A belt lift's motor sits beside an upright beam, and this part carries it. The datum is the motor's axis and the beam's front face, which is level with the motor's flange; x is to the right, z up.

- Motor: 60 mm flange, 50 mm pilot 3 mm high, four M5 on a 70 mm circle at 45°.
- Beam: 40 mm wide, its middle at x = −97 mm, with a slot for M5 and M8 nuts.
- A steel guide rail, 20 mm wide, is fixed to the beam; its lower end is at z = 69 mm.
- An end buffer stands in front of the beam at z = 52 mm, held by an M8 screw.
- A home switch, thread M8x1, points forward at x = −52, z = 125 mm.
- The belt pulls 300 N upward; its pulley starts 7.7 mm in front of the datum face.
- Slide blocks 44 mm wide come down the rail to z = 80 mm.
- Dusty, damp. 96 a year.

The belt's 300 N tries to drag the motor up the beam, and slot nuts hold only by friction. I let the plate's top edge, at z = 69 mm, butt against the end of the guide rail, so the pull ends on steel.

The pull also turns the plate, with 300 N x 97 mm = 29 N m. Two M5 screws at z = ±20 mm and the buffer's M8 screw at 52 mm resist that; over the 72 mm between the outer two it is 0.4 kN.

The plate is 6.35 mm 6061, which stays 1.3 mm behind the pulley and gives the switch six threads. It is laser-cut flat, then drilled and tapped. The pilot hole is 50.4 mm.

An ear 28 mm wide rises to carry the switch, so no separate bracket has to be set. It passes 9 mm beside the slide blocks at their lowest point.

The model, in CadQuery:

```python
"""Motor plate. About the motor's axis; the belt pulls its shoulder against the rail's end, and its ear carries the home switch."""

import math
import cadquery as cq


def both(half, about=0):
    return about - half, about + half


def polar(radius, angles, about=(0, 0)):
    return [(about[0] + radius * math.cos(math.radians(a)), about[1] + radius * math.sin(math.radians(a))) for a in angles]


def bolt_circle(diameter, count, first=0, about=(0, 0)):
    return polar(diameter / 2, [first + k * 360 / count for k in range(count)], about)


PLATE = 6.35
CLEAR = {2: 2.4, 2.5: 2.9, 3: 3.4, 4: 4.5, 5: 5.5, 6: 6.6, 8: 9, 10: 11}
LIFT_TRAVEL = 900
SPINE_AT = (-45, -140)
RAIL_Z = 679
BLOCK_Z = (729, 819)
CARRIAGE_Z = sum(BLOCK_Z) / 2
CARRIAGE_HALF = 94  # to the edges that meet the buffers, 10 beyond the blocks
BELT_X = 52
PULLEY_Z = 610
LIFT_PILOT = 50
LIFT_SCREWS = bolt_circle(70, 4, 45)
MOTOR_PLATE_Z = (590, 630)
BUFFER = (30, 36)
OVERTRAVEL = 3
BUFFER_Z = both(LIFT_TRAVEL / 2 + CARRIAGE_HALF + OVERTRAVEL + BUFFER[0] / 2, CARRIAGE_Z + LIFT_TRAVEL / 2)
HOME_AT = (0, 735)

x, shoulder = SPINE_AT[0] - BELT_X, RAIL_Z - PULLEY_Z
home = u, v = HOME_AT[0] - BELT_X, HOME_AT[1] - PULLEY_Z

plate = (
    cq.Workplane("XZ", origin=(0, -PLATE, 0))
    .polyline([(x - 18, -34), (32, -34), (32, 34), (u + 14, shoulder), (u + 14, v + 10), (u - 14, v + 10), (u - 14, shoulder), (x - 18, shoulder)])
    .close()
    .extrude(-PLATE)
    .edges("|Y")
    .fillet(4)
    .pushPoints([(0, 0)])
    .hole(LIFT_PILOT + 0.4)
    .pushPoints(LIFT_SCREWS + [(x, z - PULLEY_Z) for z in MOTOR_PLATE_Z])
    .hole(CLEAR[5])
    .pushPoints([(x, BUFFER_Z[0] - PULLEY_Z)])
    .hole(CLEAR[8])
    .pushPoints([home])
    .hole(8)
)

result = plate
```
